- Carries a gear reducer with its motor on a moving gantry, and lets the fitter set the mesh of pinion and rack.
- Seat plate: steel, 19.5 thick. Its top is the datum for heights, and the pinion's axis for the rest.
- The plate has a gap 112 wide along the travel, open to the outside. Four M8 threads lie at 78 either way along the travel and 30 either way across it.
- Rack: its teeth lie from 40.5 to 64.5 below the datum.
- Reducer: body 90 in diameter, pilot 60, four M6 on a 75 circle. The pinion's teeth lie from 36 to 58 below its mounting face.
- Room across the travel: 54 inward, 52 outward.
- Peak tooth force 3310 N along the travel and 1210 N away from the rack.
- Mesh adjustment: 2 either way, across the travel.

For the pinion to meet the rack over its full width, the reducer's face must lie 4.5 to 6.5 mm below the plate's top. A flat 10 mm plate laid on top would put it 10 mm above, and only 7.5 mm of tooth would engage. So the part is a trough that hangs in the gap, with its floor 4.5 mm down.

It is milled from 6061 plate in two set-ups, 100 x 180 mm and 24.5 mm high. Floor and ears are 10 mm thick and the side walls 9. The trough is 92 mm wide for the 90 mm reducer, and 110 outside, so it slides in the 112 mm gap.

The ears have four slots, 9 x 13 mm, that give 2 mm either way. Friction holds the setting: four M8 screws at 15 kN each and a coefficient of 0.12 hold 7.2 kN, twice the 3.5 kN of tooth force.

The model, in build123d:

```python
"""Reducer cradle. z = 0 is the reducer's mounting face, 4.5 below the seat plate's top; x runs across the travel and y along it."""

from build123d import *

CLEAR = {3: 3.4, 4: 4.5, 5: 5.5, 6: 6.6, 8: 9, 10: 11}  # ISO 273, medium
PAD_TOP = 715
REDUCER_PILOT = 60
REDUCER_PCD = 75
PINION_DROP = 58
ADJUST_W, ADJUST_L, ADJUST_R, ADJUST_T, ADJUST_HOLES, CRADLE_IN, CRADLE_OUT = 100, 180, 6, 10, (60, 156), 92, 110
SEAT_LOW = PAD_TOP + 45
SEAT_T = 19.5
SEAT_TOP = SEAT_LOW + SEAT_T
CRADLE_SINK = SEAT_TOP + ADJUST_T - PINION_DROP - PAD_TOP - 2  # the Y reducers sit down in the seat plates
SIDES = (-1, 1)
DOWN = (0, 0, -1)
CUT = Mode.SUBTRACT
ON_BASE = (Align.CENTER, Align.CENTER, Align.MIN)


def level(z):
    return Plane.XY.offset(z)


def both(half, middle=0):
    return middle - half, middle + half


def seats(way, xs, ys, zs):
    """Places on a grid whose z axes point along way: where screw heads bear."""
    xs, ys, zs = ([v] if isinstance(v, (int, float)) else v for v in (xs, ys, zs))
    return [Plane((x, y, z), z_dir=way).location for x in xs for y in ys for z in zs]


def block(x0, x1, y0, y1, z0, z1, mode=Mode.ADD):
    with Locations(((x0 + x1) / 2, (y0 + y1) / 2, (z0 + z1) / 2)):
        Box(abs(x1 - x0), abs(y1 - y0), abs(z1 - z0), mode=mode)


def boss(d, z0, z1, places=(Pos(),), mode=Mode.ADD):
    with Locations(*[place * Pos(0, 0, z0) for place in places]):
        Cylinder(d / 2, z1 - z0, align=ON_BASE, mode=mode)


def bore(places, d, end, start=0):
    """Holes along the screws, from start to end under their heads."""
    boss(d, -end, -start, places, CUT)


REDUCER_SEATS = [Rot(0, 0, a) * seats(DOWN, REDUCER_PCD / 2, 0, -ADJUST_T)[0] for a in (45, 135, 225, 315)]
sink = CRADLE_SINK

with BuildPart() as plate:
    with BuildSketch(level(sink)):
        RectangleRounded(ADJUST_W, ADJUST_L, ADJUST_R)
        Circle(REDUCER_PILOT / 2, mode=CUT)
        with GridLocations(*ADJUST_HOLES, 2, 2):
            SlotOverall(CLEAR[8] + 4, CLEAR[8], mode=CUT)
    extrude(amount=-ADJUST_T - sink)
    if sink:
        block(*both(ADJUST_W), *both(CRADLE_IN / 2), 0, sink, CUT)
        for s in SIDES:
            block(*both(ADJUST_W), s * CRADLE_OUT / 2, s * ADJUST_L, -ADJUST_T, sink - ADJUST_T, CUT)
    chamfer(plate.edges().filter_by(GeomType.CIRCLE).group_by(SortBy.RADIUS)[-1].sort_by(Axis.Z)[-1], 0.5)
    bore(REDUCER_SEATS, CLEAR[6], ADJUST_T)

result = plate.part
```
